- Sets the gap between a drone's thin plastic canopy and the deck below it at each canopy screw.
- Screw: M3 button head, 5.7 mm across, into a nut in the deck. The deck's hole is 4.2 mm.
- Canopy rim: 1.5 mm thick, with 3.4 mm holes.
- A foam seal, 3 mm thick when free, lies in the same gap. It seals best when squeezed by a quarter to a third. Its holes at the screws are 7 mm.
- Load: the clamping force of one M3 screw.
- Wet with spray and rinse water; the canopy comes off for service.
- 800 a year, eight to a drone.

Without a hard stop, each screw would crush the foam and dish the canopy's rim. A plain ring does the job. At 2.2 mm high it squeezes the 3 mm foam by 27 %, the same at every screw however hard it is tightened.

The bore is 3.4 mm for the M3 screw. The outside is 7 mm, which fills the hole in the foam and is wider than the screw head, so the plastic is clamped between two firm faces. It also spans the deck's 4.2 mm hole and rests on 1.4 mm of laminate all round.

I turn it from stainless 303, since it sits in the wet and gets handled whenever the canopy is off.

The part in CadQuery (millimetres):

```python
"""Rim spacer."""

import cadquery as cq

CLEAR = {2.5: 2.9, 3: 3.4, 4: 4.5, 5: 5.5}
GASKET_GAP = 2.2

result = cq.Workplane("XY").circle(7 / 2).circle(CLEAR[3] / 2).extrude(GASKET_GAP)
```
